This base carries a position sensor on a motor's rear bearing hub and preloads the bearing. 20,000 a year, at about 100 °C.

Datum: hub face z = 0, shaft axis, sensor at 0°.

- Hub: bore 40; M3 threads, 7 deep, R25, at 0°, 120°, 240°.
- Bearing ring ends at z = −3.5. A wave washer on it, 33.2 to 39.6 across, must be held at 1.9 high.
- A 15 mm hub turns in the middle.
- Sensor board: underside z = 6, 1 thick, R13.5 to R28 over ±52°; solder tails 1.4 below. At ±43° it has M2 screws (R24), entering 5 deep, and 2 mm dowels, 5 long (R18.2), flush with its top.
- Dust ring: stands on z = 4, its 58.9 bore reaching 1.5 lower. M2.5 screws at R26, at 60°, 180°, 300°, end at z = 0.6.

The base must put the sensor in line with the shaft. Die-cast A380 gives the plate and posts; turning the pilot and hub face, then milling the post tops, gives the accuracy.

The plate is 4 mm thick and 58.6 mm across, 0.15 mm inside the dust ring. Below it a pilot of 39.96 mm centres it in the hub. The pilot is 1.6 mm long, since 3.5 − 1.6 leaves the washer its 1.9 mm. The 18 mm bore clears the turning hub by 1.5 mm.

Two posts stand 2 mm high, so the solder tails clear the plate by 0.6 mm. Each joins a tapped M2 hole and a reamed dowel hole in one block. The dowel holes are 4 mm deep and blind, so the pins cannot sink.

The M3 holes are countersunk: one lies under the sensor board, where 2 mm is too little for a pan head. The M2.5 holes are tapped through the plate.

The model, in CadQuery:

```python
"""Encoder base."""

import math
import cadquery as cq

STOCK = 0.4  # on machined faces of die castings
SPIGOT_PLAY = 0.04  # on diameter, off the spigot
CLEARANCE = {2: 2.2, 2.5: 2.7, 3: 3.4, 4: 4.3}
DRILL_POINT = 140
REAMING, REAMER_ROOM = 0.2, 0.6  # what a reamer takes on diameter, and how much deeper the drill goes
SINK_D = 6.8  # for the head of ISO 10642 M3
REAR_HUB_END = 151
REAR_BEARING, REAR_BEARING_AT = (17, 40, 12, 24.4), 135.5  # 6203
WAVE_ID = 33.2
WAVE_HIGH = 1.9
BASE_SCREW_R = 25
REAR_BEARING_END = REAR_BEARING_AT + REAR_BEARING[2]
BASE_OD, BASE_T, BASE_BORE = 58.6, 4, 18
BASE_PILOT_L = REAR_HUB_END - REAR_BEARING_END - WAVE_HIGH
POST_D, POST_H, POST_R, POST_TURN = 5.4, 2, 24, 43
POST_PIN_R = 18.2
POST_PIN_D = 2
POST_PIN_L = 5
HOLDER_SCREW_R, HOLDER_SCREW_TURN = 26, 60
DETECTOR_T = 1


def turned(point, angle):
    """A point of the plane, turned about the origin."""
    c, s = math.cos(math.radians(angle)), math.sin(math.radians(angle))
    return (point[0] * c - point[1] * s, point[0] * s + point[1] * c)


def polar(radius, count, start=0):
    return [turned((radius, 0), start + 360 * k / count) for k in range(count)]


BASE_SCREWS = polar(BASE_SCREW_R, 3)
HOLDER_SCREWS = polar(HOLDER_SCREW_R, 3, HOLDER_SCREW_TURN)
POSTS, POST_PINS = [[turned((r, 0), side * POST_TURN) for side in (1, -1)] for r in (POST_R, POST_PIN_R)]


def revolved(points):
    """A half section through (radius, z) points, revolved about z."""
    return cq.Workplane("XZ").polyline(points).close().revolve(360, (0, 0, 0), (0, 1, 0))


def point_length(d):
    return d / 2 / math.tan(math.radians(DRILL_POINT / 2))


def reamed_hole(d, depth):
    """The room of a blind hole for a dowel, from z = 0 down."""
    core, drilled = d - REAMING, depth + REAMER_ROOM
    return revolved([(0, 0), (d / 2, 0), (d / 2, -depth), (core / 2, -depth), (core / 2, -drilled), (0, -drilled - point_length(core))])


def base_casting():
    """z = 0 is the face on the bearing hub."""
    pilot, tip = REAR_BEARING[1] / 2 + STOCK, -BASE_PILOT_L - STOCK
    slot_d = POST_D + 0.4
    return (
        revolved([(BASE_BORE / 2, -STOCK), (WAVE_ID / 2 - 0.4, -STOCK), (WAVE_ID / 2 - 0.2, tip), (pilot - 0.1, tip), (pilot, -STOCK),
                  (BASE_OD / 2 + 0.1, -STOCK), (BASE_OD / 2 - 0.1, BASE_T), (BASE_BORE / 2 + 0.4, BASE_T)])
        .faces(">Z").edges().fillet(0.5)
        # each post takes a screw and a dowel
        .copyWorkplane(cq.Workplane("XY", origin=(0, 0, BASE_T)))
        .polarArray((POST_R + POST_PIN_R) / 2, -POST_TURN, 2 * POST_TURN, 2)
        .slot2D(POST_R - POST_PIN_R + slot_d, slot_d)
        .extrude(POST_H, taper=5)
    )


def base_pilot_profile():
    pilot = (REAR_BEARING[1] - SPIGOT_PLAY) / 2
    return [(pilot - 0.3, -BASE_PILOT_L), (pilot, -BASE_PILOT_L + 0.3), (pilot, 0)]


pin_holes = (
    cq.Workplane("XY", origin=(0, 0, BASE_T + POST_H))
    .pushPoints(POST_PINS)
    .eachpoint(lambda loc: reamed_hole(POST_PIN_D, POST_PIN_L - DETECTOR_T).val().moved(loc), True)
)

base = (
    base_casting()
    .cut(revolved([(0, -BASE_PILOT_L), *base_pilot_profile(), (BASE_OD, 0), (BASE_OD, -BASE_T), (0, -BASE_T)]))
    .copyWorkplane(cq.Workplane("XY", origin=(0, 0, BASE_T)))
    .pushPoints(BASE_SCREWS)
    .cskHole(CLEARANCE[3], SINK_D, 90)
    .copyWorkplane(cq.Workplane("XY", origin=(0, 0, BASE_T + POST_H)))
    .pushPoints(HOLDER_SCREWS)
    .hole(2.5)
    .pushPoints(POSTS)
    .hole(2)
    .cut(pin_holes)
)

result = base
```
